- Closes the rear of a small hydrazine thruster's chamber and spreads the liquid over the catalyst.
- Datum: the chamber's rear face, on its axis; forward is positive, mm.
- Chamber: bore 12, outside 15, welded on. The catalyst starts at +5 and fills the bore.
- Feed tube: 1.6 outside, 0.4 bore, ends on the axis at −4, brazed in.
- Three posts of 2 mm, on a 22 mm circle, come from behind, end at 0 and are brazed in. They carry chamber and injector.
- Flow: 1.4 g/s; chamber pressure 15 bar.
- The catalyst reaches 800 °C, and the tube must stay open.
- One per year.

I turn it from one piece of 316, which takes both brazing and welding.

A flange 28 mm across and 3 mm thick holds the three posts outside the chamber's wall. A spigot of 11.94 mm centres the chamber for its weld. Behind, a small hub gives the feed tube a socket 3 mm deep.

The liquid goes through a 1.2 mm passage into a nose that reaches to the catalyst. There it leaves by three 1 mm holes, 120° apart and slanted outward by 27°, so that it doesn't all land in the middle of the bed. The nose's tip is coned to the same angle, and each drill starts square to the surface.

The holes don't meter the flow. Their 2.4 mm² pass 1.4 g/s at 0.6 m/s, while the tube's 0.4 mm bore runs at 11 m/s and sets the pressure drop. Small burrs or deposits here therefore change little.

CAD program (CadQuery, mm):

```python
"""Injector. The brief's datum, the chamber's rear face, lies at z = 35 here; forward is +Z."""

from math import cos, radians, sin, tan
import cadquery as cq

HOT_FLANGE_T, HOT_POST_D, HOT_POST_R, HOT_POST_L, INJECTOR_R, INJECTOR_T = 5, 2, 11, 27, 14, 3
INJECTOR_Z = HOT_FLANGE_T + HOT_POST_L
FEED_SOCKET = 1.7
BED_D = 12

CHAMBER_Z = INJECTOR_Z + INJECTOR_T
BED_Z = CHAMBER_Z + 5
JET_ANGLE = 27


def jet(angle):
    """One of the injector's three slanted passages."""
    tilt = radians(JET_ANGLE)
    mouth = cq.Plane(
        origin=(2, 0, BED_Z - 0.5),
        xDir=(cos(tilt), 0, -sin(tilt)),
        normal=(sin(tilt), 0, cos(tilt)),
    )
    return cq.Workplane(mouth).circle(1 / 2).extrude(-4.4).rotate((0, 0, 0), (0, 0, 1), angle)


drop = tan(radians(JET_ANGLE))
body = (
    cq.Workplane("XZ")
    .polyline([
        (0, CHAMBER_Z + 1), (0.6, CHAMBER_Z + 1),
        (0.6, INJECTOR_Z - 1), (FEED_SOCKET / 2, INJECTOR_Z - 1),
        (FEED_SOCKET / 2, INJECTOR_Z - 4), (3, INJECTOR_Z - 4),
        (3, INJECTOR_Z), (INJECTOR_R, INJECTOR_Z),
        (INJECTOR_R, CHAMBER_Z), (BED_D / 2 - 0.03, CHAMBER_Z),
        (BED_D / 2 - 0.03, CHAMBER_Z + 2), (3, CHAMBER_Z + 2),
        (3, BED_Z - 0.5 - drop), (2 - 0.5 / drop, BED_Z), (0, BED_Z),
    ])
    .close()
    .revolve(360, (0, 0), (0, 1))
)

post_holes = (
    cq.Workplane("XY", origin=(0, 0, CHAMBER_Z))
    .polarArray(HOT_POST_R, 0, 360, 3)
    .circle((HOT_POST_D + 0.1) / 2)
    .extrude(-INJECTOR_T)
)
body = body.cut(post_holes)

for angle in (0, 120, 240):
    body = body.cut(jet(angle))

result = body
```
